When a lift cart's deck is down, it rests on four posts, and the cart drives with its load like that. This part is the deck's landing face over each post.

- Above: the underside of a hollow cross beam, 100 wide with an 8 mm wall and 16 mm corner radii. The part is welded to it.
- Below: the post's flat steel cap, 100 x 100, centred under the beam. The post is cut to suit the part's height.
- The deck may come down up to 10 mm out of place in either direction.
- Load: up to 50 kN on each post, landing at 30 mm/s.
- Along the beam, a deeper beam's side is 58 from the post's centre.
- Needed: 48 a year. Painted; oily hall.

Without a pad, the deck would land on the beam's own 8 mm wall, and wear and knocks would go into a structural part. A square of S355, 70 x 70 x 8, takes them instead and doubles the thickness at that spot.

Its size comes from the cap below. At 70 on a cap of 90 there are 10 mm to spare on each side, just the 10 that the deck may be out of place. The pressure is 50,000 / 4,900 = 10 MPa, which needs no hardening. Across the beam, the pad ends just where the corners begin to curve, so the weld there still has a root; along it, 23 remain to the deeper beam.

The brief's cap of 100 x 100 is too wide for that beam. Its edge is 58 - 50 = 8 from the beam's side, and the beam hangs 72 below the pad's face, so with the deck 10 out of place along the cross beam, the deeper beam comes down on the cap by 2 and the loaded deck stops askew. The caps' designer is therefore asked to cut them to 90 x 90: the beam then clears them by 58 - 10 - 45 = 3, and the pad, which reaches 35 + 10 = 45, still lands whole.

It is laser-cut from plate with no holes. Being square, it cannot be fitted the wrong way round.

The model, in CadQuery:

```python
"""Rest pad."""

import cadquery as cq

REST_PAD, REST_PAD_T = 70, 8

length = REST_PAD
width = REST_PAD
thickness = REST_PAD_T

plate = cq.Workplane("XY").box(length, width, thickness, centered=(True, True, False))

result = plate
```
